The table unit's control panel is clear plastic and scratches easily, so it needs protection until the customer first uses it. Design that protection.

With the panel's centre as datum, the panel is 148.8 x 120 mm. Its corners have a radius of 21.5 mm, centred at x ±51.3, y ±35.8. The long sides bow out at a radius of 512 mm and the short ones at 432 mm. The panel lies flush in the top shell, with a gap of 0.15 mm round it; the shell's rounded edge ends about 1.8 mm further out. Nothing stands above the panel.

People with one weak hand must be able to remove it, and it must leave the panel clean. 30,000 a year.

This is a throwaway sheet, so it is a single die-cut piece of PET film, 0.15 mm thick, held by a light tack.

The outline follows the panel but stays 0.3 mm inside its edge. The film then doesn't bridge the gap onto the shell, where a raised edge would catch and lift.

For a weak hand the important feature is the tab. It is 20.5 x 10 mm with round ends, centred at x 68.2, y 55.5 at one corner and turned 48°, so it points outward. Some 5.5 mm of it lies within the film; the rest reaches 15 mm past the film's edge and 13 mm past the shell's edge. A weak hand needs that length: a fingertip some 13 mm thick, held against the shell's side, has its middle 6.5 mm out. Under a tab of 11 x 4 mm, which would end 3.4 mm past the shell, only a nail would get, and there would be too little to pinch. Pulling at a corner starts the peel on a short front, which takes less force than lifting a whole side.

The model, in FreeCAD:

```python
"""Peel film."""

import math
import FreeCAD as App
import Part
from FreeCAD import Vector

UNIT_W, UNIT_D, UNIT_R, BOW_LONG, BOW_SHORT = 154, 125, 24, 6, 5
PANEL_INSET = 2.5
FILM_T = 0.15


def plan(grow=0.0):
    """The unit's outline, with bowed sides and round corners, grown all round."""
    a, b, r = math.radians(BOW_LONG), math.radians(BOW_SHORT), UNIT_R + grow
    cx = UNIT_W / 2 - UNIT_R - (UNIT_D / 2 - UNIT_R) * math.tan(b / 2)
    cy = UNIT_D / 2 - UNIT_R - cx * math.tan(a / 2)
    p, q = (cx + r * math.cos(b), cy + r * math.sin(b)), (cx + r * math.sin(a), cy + r * math.cos(a))
    # middle points of the short side, the corner and the long side
    side = p[0] + (cy / math.sin(b) + r) * (1 - math.cos(b))
    mid = (b + math.pi / 2 - a) / 2
    m = (cx + r * math.cos(mid), cy + r * math.sin(mid))
    top = q[1] + (cx / math.sin(a) + r) * (1 - math.cos(a))
    edges = []
    for s in (1, -1):
        for start, middle, end in (
            ((p[0], -p[1]), (side, 0), p),
            (p, m, q),
            (q, (0, top), (-q[0], q[1])),
            ((-q[0], q[1]), (-m[0], m[1]), (-p[0], p[1])),
        ):
            points = [Vector(s * x, s * y, 0) for x, y in (start, middle, end)]
            edges.append(Part.Arc(*points).toShape())
    return Part.Face(Part.Wire(edges))


def slot_overall(length, width):
    """A slot along x, centred on the origin."""
    r = width / 2
    c = length / 2 - r
    return Part.Face(Part.Wire([
        Part.LineSegment(Vector(-c, -r, 0), Vector(c, -r, 0)).toShape(),
        Part.Arc(Vector(c, -r, 0), Vector(c + r, 0, 0), Vector(c, r, 0)).toShape(),
        Part.LineSegment(Vector(c, r, 0), Vector(-c, r, 0)).toShape(),
        Part.Arc(Vector(-c, r, 0), Vector(-c - r, 0, 0), Vector(-c, -r, 0)).toShape(),
    ]))


film = plan(-PANEL_INSET - 0.3).extrude(Vector(0, 0, FILM_T))

# the tab, 13 mm past the shell's edge for a fingertip
tab = slot_overall(20.5, 10).extrude(Vector(0, 0, FILM_T))
tab.Placement = App.Placement(Vector(68.2, 55.5, 0), App.Rotation(Vector(0, 0, 1), 48))

result = film.fuse(tab).removeSplitter()
Part.show(result)
```
